The chest of a fighting robot, 198 x 120 mm in plan, stands on this floor, which passes the torso's load into the waist drive: up to 10 N m of pitch, about an axis below that doesn't turn with the chest, and 6 N m of turning, up to 90° either way. From its centre (x left, y aft) the drive's frame, 40 mm wide, is threaded M3 at (±9, -16) and (0, 35) and its 28 mm horn turns in the middle; corner bars are threaded M3 at (±80, ±56) and (±36, 56), the battery box is screwed down with M3 at (-88, -36) and (62, -15), two circuit boards stand on self-clinching M3 standoffs, which need 4.2 mm holes, in 52 x 32 patterns round (±55, 14.5), and cable grommets for 12 mm holes sit at (-62, -12), (±44, 43) and (±68, 43). One is made a year, and air should reach the battery and boards from below.

Everything here is a hole in a flat plate, so a laser cuts it from 6061 in one pass. Only the standoff holes are reamed, and the battery box's two threads are cut afterwards.

The plate is 3 mm thick. That gives those threads six turns, and it suits the pull at the drive: 10 N m over the 51 mm between front and rear screws is about 200 N. With the chest turned 90° the same 10 N m tips it over a long edge of the drive's frame; the three screws lie 29, 20 and 11 mm from that edge, and the furthest takes about 210 N.

A 29 mm hole clears the horn by 0.5 mm all round. Metal is kept round the drive's screws and along the edges, where walls and bars stand. Elsewhere there are large rounded windows: three under the battery, one under each board, and smaller ones in the room that is left. They save mass and let air in.

CAD program (CadQuery, mm):

```python
"""Chest floor."""

import cadquery as cq

SIDES = {"right": -1, "left": 1}
PLATE = 3
SHEET = 1
CHEST_BAR = 6
CLEAR = {2: 2.4, 2.5: 2.9, 3: 3.4, 4: 4.5}
STANDOFF_D = 4.2
HORN_D = 28
UNIT_NEAR = -20
UNIT_FAR = 38
POST = 8
POST_X = (UNIT_NEAR + POST / 2, UNIT_FAR - POST / 2)
FACE_HOLES = [(POST_X[0], 9), (POST_X[0], -9), (UNIT_FAR - 3, 0)]
CHEST_W = 198
CHEST_D = 120
CHEST_BACK = CHEST_D / 2 - SHEET
CHEST_BAR_Y = CHEST_BACK - CHEST_BAR / 2
DECK_SCREW = 80
RAIL_SCREW = 36
DECK_SCREWS = [(i * x, j * CHEST_BAR_Y) for i in (1, -1) for x, j in ((DECK_SCREW, 1), (DECK_SCREW, -1), (RAIL_SCREW, 1))]
GROMMET_HOLE = 12
WAIST_GROMMET = (-62, -12)
LEG_GROMMET = (44, 43)
HIP_GROMMET = (68, 43)
FLOOR_GROMMETS = [WAIST_GROMMET, *((k * x, y) for k in (1, -1) for x, y in (LEG_GROMMET, HIP_GROMMET))]
BATTERY_Y = -36
BOX_SCREWS = [(-88, BATTERY_Y), (62, -15)]
FLOOR_BOARDS = [(k * 55, 14.5) for k in SIDES.values()]
FLOOR_WINDOWS = [((35, -14), 32, 12), ((84, -16), 20, 16), ((87, 14.5), 14, 22), ((18, 45), 30, 12), ((86, 43), 16, 12)]
MOTOR_BOARD = (60, 40)
BOARD_EDGE = 4


def moved(points, by):
    return [(x + by[0], y + by[1]) for x, y in points]


def board_holes(size, centre=(0, 0)):
    a, b = (v / 2 - BOARD_EDGE for v in size)
    return moved([(a, b), (-a, b), (-a, -b), (a, -b)], centre)


def window(centres, width, height, radius):
    """Rounded openings, as solids to cut."""
    return (
        cq.Workplane("XY")
        .pushPoints(centres)
        .rect(width, height)
        .extrude(PLATE)
        .edges("|Z")
        .fillet(radius)
    )


floor = cq.Workplane("XY").rect(CHEST_W, CHEST_D).extrude(PLATE).edges("|Z").fillet(1)
floor = floor.cut(window(moved(FLOOR_BOARDS, (0, -0.5)), 42, 36, 6))
for (x, y), *size in FLOOR_WINDOWS:
    floor = floor.cut(window([(x, y), (-x, y)], *size, 4))
floor = floor.cut(window([(x, BATTERY_Y - 2) for x in (-48, 0, 48)], 44, 26, 6))

floor = (
    floor.faces(">Z")
    .workplane(origin=(0, 0, PLATE))
    .pushPoints([(0, 0)])
    .hole(HORN_D + 1)
    .pushPoints([(y, x) for x, y in FACE_HOLES] + DECK_SCREWS)
    .hole(CLEAR[3])
    .pushPoints(BOX_SCREWS)
    .hole(3)
    .pushPoints(FLOOR_GROMMETS)
    .hole(GROMMET_HOLE)
    .pushPoints([p for at in FLOOR_BOARDS for p in board_holes(MOTOR_BOARD, at)])
    .hole(STANDOFF_D)
)

result = floor
```
